Every tool on this welding robot is bolted to one turning flange with an ISO 9409-1-40-4-M6 face: 50 mm spigot, 25 mm recess, four M6 on a 40 mm circle and a 6 mm pin at 45° between them. Behind that face, taken as zero, a crossed roller bearing with a 30 mm bore lies from −12.5 to −22.5 mm. The drive shaft fills its bore from behind up to −19.5 mm and sends six M5 × 20 screws forward on a 19 mm circle, with their tips at −10.2 mm. A fixed ring with a 50.6 mm bore reaches to −9.5 mm, and its screw heads to −6.5 mm. The flange carries 6 kg, 31 N m of twist and 74 N m of tilt at peak. 300 are needed a year.

The tool's face and the bearing seat must run true to each other, so this is a turned part, in C45 for strong threads and nickel-plated against rust.

A 30 mm spigot enters the bearing and stops 0.5 mm short of the drive shaft. The M5 screws therefore clamp the bearing's inner ring between the two pieces. A 37 mm shoulder, 1 mm high, touches only that ring; beyond it the flange widens to 50 mm and turns freely inside the fixed ring.

The recess is 7 mm deep, which leaves 12 mm of metal for the M5 threads, and the screws use 8.8 mm of it. The M6 holes run through the 11.5 mm thick rim, nearly two diameters of thread. Outside, 6.5 mm of the 50 mm spigot stands clear of the screw heads for a tool's register. A drilled mark on the rim shows the zero position.

CAD program (CadQuery, mm):

```python
"""Tool flange.

It is turned about z. The tool's face, which the brief takes as zero, lies at z = 100 and looks toward +z; names that end in _Y are levels along z.
"""

import cadquery as cq

EDGE_BREAK = 0.3
SNUG = 0.01
RING_GAP = 0.5  # between the two pieces that clamp the inner ring

FLANGE_Y = 100

# Strain wave set
TWIST_GEAR_WIDTH = 6.5
TWIST_GEAR_CUP = 21.4  # from the spline down to the output face
TWIST_GEAR_BOSS_CIRCLE, TWIST_GEAR_BOSS_SCREWS, TWIST_GEAR_BOSS_SCREW = 19, 6, 5

FLANGE_BEARING_BORE, FLANGE_BEARING_WIDTH = 30, 10
FRICTION_T = 0.1  # a diamond-coated shim under each flexspline, so that its screws hold the peak torque about three times
MARK_D = 2
MARK_DEPTH = 0.8

TWIST_SEAT_Y = 45.5
TWIST_SPLINE_Y = TWIST_SEAT_Y + TWIST_GEAR_WIDTH
TWIST_CUP_Y = TWIST_SPLINE_Y + TWIST_GEAR_CUP + FRICTION_T
FLANGE_BEARING_Y = TWIST_CUP_Y + 4
RETAINER_Y = FLANGE_BEARING_Y + FLANGE_BEARING_WIDTH
OUTPUT_END_Y, FLANGE_SHOULDER = FLANGE_BEARING_Y + 3, 37
TOOL_CIRCLE, TOOL_PIN_ANGLE, TOOL_PIN_D = 40, 45, 6
TOOL_RECESS, RECESS_Y = 25, FLANGE_Y - 7
TOOL_FLANGE_START = OUTPUT_END_Y + RING_GAP
TOOL_FLANGE_D = 50

# Corners (radius, level) of the half section, with the edges broken
seat_r = (FLANGE_BEARING_BORE - SNUG) / 2
shoulder_r = FLANGE_SHOULDER / 2
flange_r = TOOL_FLANGE_D / 2
recess_r = TOOL_RECESS / 2
half_section = [
    (0, TOOL_FLANGE_START),
    (seat_r - EDGE_BREAK, TOOL_FLANGE_START),
    (seat_r, TOOL_FLANGE_START + EDGE_BREAK),
    (seat_r, RETAINER_Y),
    (shoulder_r - EDGE_BREAK, RETAINER_Y),
    (shoulder_r, RETAINER_Y + EDGE_BREAK),
    (shoulder_r, RETAINER_Y + 1),
    (flange_r - EDGE_BREAK, RETAINER_Y + 1),
    (flange_r, RETAINER_Y + 1 + EDGE_BREAK),
    (flange_r, FLANGE_Y - EDGE_BREAK),
    (flange_r - EDGE_BREAK, FLANGE_Y),
    (recess_r + EDGE_BREAK, FLANGE_Y),
    (recess_r, FLANGE_Y - EDGE_BREAK),
    (recess_r, RECESS_Y),
    (0, RECESS_Y),
]
flange = cq.Workplane("XZ").polyline(half_section).close().revolve(360, (0, 0, 0), (0, 1, 0))

twist_cup_taps = (
    cq.Workplane("XY", origin=(0, 0, TOOL_FLANGE_START))
    .polarArray(TWIST_GEAR_BOSS_CIRCLE / 2, 0, 360, TWIST_GEAR_BOSS_SCREWS)
    .circle(TWIST_GEAR_BOSS_SCREW / 2)
    .extrude(RECESS_Y - TOOL_FLANGE_START)
)
tool_flange_taps = (
    cq.Workplane("XY", origin=(0, 0, FLANGE_Y))
    .polarArray(TOOL_CIRCLE / 2, 0, 360, 4)
    .circle(6 / 2)
    .extrude(-(FLANGE_Y - RETAINER_Y))
)
tool_flange_pin = (
    cq.Workplane("XY", origin=(0, 0, FLANGE_Y))
    .polarArray(TOOL_CIRCLE / 2, TOOL_PIN_ANGLE, 360, 1)
    .circle(TOOL_PIN_D / 2)
    .extrude(-6)
)
tool_flange_mark = (
    cq.Workplane("XZ", origin=(0, -TOOL_FLANGE_D / 2, FLANGE_Y - 5))
    .circle(MARK_D / 2)
    .extrude(-MARK_DEPTH)
)

result = flange.cut(twist_cup_taps).cut(tool_flange_taps).cut(tool_flange_pin).cut(tool_flange_mark)
```
